This is the screw spindle of a small water valve: a handle turns it, and it pushes a rubber washer onto a seat. Measure z from its handle end, valve shut.

- Handle: square socket, 7.16 mm at z = 0 and 7.32 at z = 5.2, corners rounded 1 mm. An 8-32 screw enters 7.7 mm.
- Packing nut hole 10.2 mm from z = 10.5. Rubber packing, bore 8.9 mm, from z = 11.9 to 15.4; it is slid on over the handle end and must always lie on smooth metal.
- Loose stop washer, hole 10.3 mm, inner face at z = 16.9. The spindle must meet it after three turns outward.
- Body thread 5/8-16, z = 16.9 to 30.1, then a 14.3 mm chamber.
- Rubber washer 12 × 3 mm, hole 3.6 mm, back at z = 33.9. Port 7 mm, z = 36.5 to 40.2.

Torque 1.5 N m, thrust 500 N. Drinking water, lead 0.25% at most. We need 500,000 a year.

C260 brass meets the lead limit and forms cold, so the blank is headed from wire with its square. It is then turned, threaded, tapped and nickel plated.

The square is 7 mm across flats and 5.5 mm long. Its corners are turned to 8.6 mm, so they pass through the packing's 8.9 mm bore, and a 25 degree ramp leads the rubber onto the 10 mm shank. With the screw hole through it, the square sees about 25 MPa at 1.5 N m, taken as a 7 mm round.

The shank is smooth from z = 7 to 21.7, which covers the packing over the whole 4.76 mm stroke. There the thread begins, and its shoulder meets the stop washer after three turns. The threaded part is 7 mm long and stays inside the body's thread throughout.

The rubber washer sits on a 4 mm post between a 12 mm collar and a 5.5 mm button. The button enters the port with 0.75 mm all round and pulls the washer off the seat. The tapping is 9.2 mm deep, beyond the screw's tip.

CAD program (OpenSCAD, mm):

```openscad
// Stem.

$fn = 96;

INCH = 25.4;
LIFT_D = 15.88;  // 5/8-16 UN
LIFT_P = INCH / 16;
SCREW_D = 4.17;
CREST_UNDER = 0.06;
TURNS = 3;  // from shut to open
EDGE = 0.3;  // broken edges
NECK_X = -16.2;
CHAMBER_D = 14.3;
PORT_D = 7;
SEAT_X = 3.6;
SEAT_CONE = 20;
WASHER_D = 12;
WASHER_T = 3;
WASHER_SQUEEZE = 0.4;
BACKING_T = 1.5;
HANDLE_X = -24.4;
SOCKET_Z = 7.2;  // from the handle's rim, at HANDLE_X, to its socket's floor, where the stem ends
SHANK_D = 10;
POST_D = 4;
BUTTON_D = 5.5;
BUTTON_H = 1.4;
LIFT_L = 7;
TAP_DRILL = 3.4;
TAP_DEPTH = 9.2;
DRILL_DEPTH = 10.6;
SQUARE_AF = 7;
SQUARE_L = 5.5;
SQUARE_CORNERS = 8.6;  // the packing clears the corners and rides up a ramp onto the shank
RAMP_L = 1.5;
STEM_X = HANDLE_X - SOCKET_Z;
STEM_STOP = NECK_X + BACKING_T + TURNS * LIFT_P - STEM_X;
SEAT_SLOPE = tan(SEAT_CONE);
PORT_X = SEAT_X + SEAT_SLOPE * (CHAMBER_D - PORT_D) / 2;
STEM_COLLAR = PORT_X + WASHER_SQUEEZE - WASHER_T - STEM_X;
STEM_BUTTON = STEM_COLLAR + WASHER_T;
LIFT_CREST = LIFT_D - CREST_UNDER;
LIFT_LEAD = (LIFT_D - CHAMBER_D) / 2;
SHANK = [[0, 0], [0, SQUARE_CORNERS - 2 * EDGE], [EDGE, SQUARE_CORNERS], [SQUARE_L, SQUARE_CORNERS],
         [SQUARE_L + RAMP_L, SHANK_D], [STEM_STOP, SHANK_D]];
LIFT = [[STEM_STOP, CHAMBER_D], [STEM_STOP + LIFT_LEAD, LIFT_CREST], [STEM_STOP + LIFT_L - LIFT_LEAD, LIFT_CREST],
        [STEM_STOP + LIFT_L + (CHAMBER_D - WASHER_D) / 2, WASHER_D], [STEM_COLLAR, WASHER_D]];
BUTTON = [[STEM_COLLAR, POST_D], [STEM_BUTTON, POST_D], [STEM_BUTTON, BUTTON_D],
          [STEM_BUTTON + EDGE, BUTTON_D], [STEM_BUTTON + BUTTON_H, POST_D - 2 * EDGE],
          [STEM_BUTTON + BUTTON_H, 0]];
eps = 0.01;

// Revolves a closed outline of [height, diameter] about Z.
module turned(outline) {
    rotate_extrude()
        polygon([for (p = outline) [p[1] / 2, p[0]]]);
}

difference() {
    turned(concat(SHANK, LIFT, BUTTON));

    // Square, and the tapped hole for the handle screw
    translate([0, 0, -eps])
        linear_extrude(SQUARE_L + eps)
            difference() {
                circle(d = SHANK_D);
                square(SQUARE_AF, center = true);
            }
    turned([[-eps, 0], [-eps, SCREW_D], [TAP_DEPTH, SCREW_D], [TAP_DEPTH, TAP_DRILL], [DRILL_DEPTH, TAP_DRILL],
            [DRILL_DEPTH + 0.3 * TAP_DRILL, 0]]);
}
```
